Design the centre piece of a two-blade tail rotor for an unmanned helicopter. It sits on the tail shaft and carries one pitching blade grip on each side.

Distances are from the shaft's axis, along the blades, the same on both sides.

- Shaft: 6 mm, hardened, with a flat 0.5 mm deep that faces square to the blades.
- Grip bearings: 5 x 10 x 4 mm, at 7 to 11 and 17 to 21 mm. At its face the inner ring is 6.6 mm across.
- Thrust bearing: 5 x 13 x 4.3 mm, at 22 to 26.3 mm; it must be held from outside against the blade's pull.
- The grips begin at 7 mm and rock by 25 degrees each way.
- Loads: 1 N m from the shaft at 6,280 rpm. Each blade with its grip pulls outward with 900 N and pushes along the shaft with up to 12 N, 126 mm out.

Yearly need: 24.

Both blades hang on one piece of steel, so their pulls cancel inside it and do not load the shaft. It is turned from 42CrMo4 bar in one line, with a 5 mm stud on each side for the bearings.

The stud's root is the weak place. The push bends it with 12 N × 119 mm = 1.4 N m, or 116 MPa, and the pull adds 900 / 19.6 = 46 MPa. Part of that changes at every turn in forward flight, and 7075 aluminium stands only about 160 MPa for long.

A 6.4 mm shoulder at 7 mm stops the first bearing by its inner ring only. Each stud ends with the thrust bearing at 26.3 mm and has an M3 thread, 7 mm deep, for the screw and washer that hold it.

The middle is 12 mm across and 13 mm long, which keeps 0.5 mm from the grips and leaves 3 mm of steel on each side of the reamed shaft bore. An M3 set screw bears on the shaft's flat.

CAD program (OpenSCAD, mm):

```openscad
// Tail hub. Its studs lie along z, the tail shaft along x.

$fn = 96;
eps = 0.01;

PITCH = 0.5;  // M3, ISO metric coarse

MR105 = [5, 10, 4];
AX513 = [5, 13, 4.3];  // needle thrust bearing with its washers
SHAFT_D = 6;
TAIL_HUB_D = 12;
TAIL_HUB_X = 6.5;
STUD_D = 5;
TAIL_GRIP_FROM = 7;
TAIL_GRIP_SHOULDER = 10;
THRUST_SHIM = 1;  // between a tail grip's outer bearing and its thrust bearing; it bears on the outer ring only
STUD_END = TAIL_GRIP_FROM + TAIL_GRIP_SHOULDER + MR105[2] + THRUST_SHIM + AX513[2];
// (diameter, z) of the lower half
TAIL_HUB_PROFILE = [
    [0, -STUD_END],
    [STUD_D - 0.4, -STUD_END],
    [STUD_D, 0.2 - STUD_END],
    [STUD_D, -TAIL_GRIP_FROM],
    [6.4, -TAIL_GRIP_FROM],
    [6.4, -TAIL_HUB_X],
    [TAIL_HUB_D, -TAIL_HUB_X]
];
STUD_THREAD = 7;

// Revolves a closed profile of (diameter, z) about the z axis.
module spun(profile) {
    rotate_extrude()
        polygon([for (p = profile) [p[0] / 2, p[1]]]);
}

// A blind thread at its major diameter, going up from z = 0, with the tap drill's run-out and point beyond it.
module tapped(m, pitch, depth) {
    core = m - pitch;
    end = depth + 3 * pitch;
    spun([[0, -eps], [m, -eps], [m, depth], [core, depth], [core, end], [0, end + 0.3 * core]]);
}

difference() {
    spun(concat(
        TAIL_HUB_PROFILE,
        [for (i = [len(TAIL_HUB_PROFILE) - 1 : -1 : 0]) [TAIL_HUB_PROFILE[i][0], -TAIL_HUB_PROFILE[i][1]]]
    ));

    // stud threads
    for (a = [0, 180])
        rotate([a, 0, 0])
            translate([0, 0, -STUD_END])
                tapped(3, PITCH, STUD_THREAD);

    // tail shaft
    rotate([0, 90, 0])
        cylinder(d = SHAFT_D + 0.02, h = 2 * TAIL_HUB_D, center = true);

    // cross hole, on the +y side only
    rotate([-90, 0, 0])
        cylinder(d = 3, h = TAIL_HUB_D);
}
```
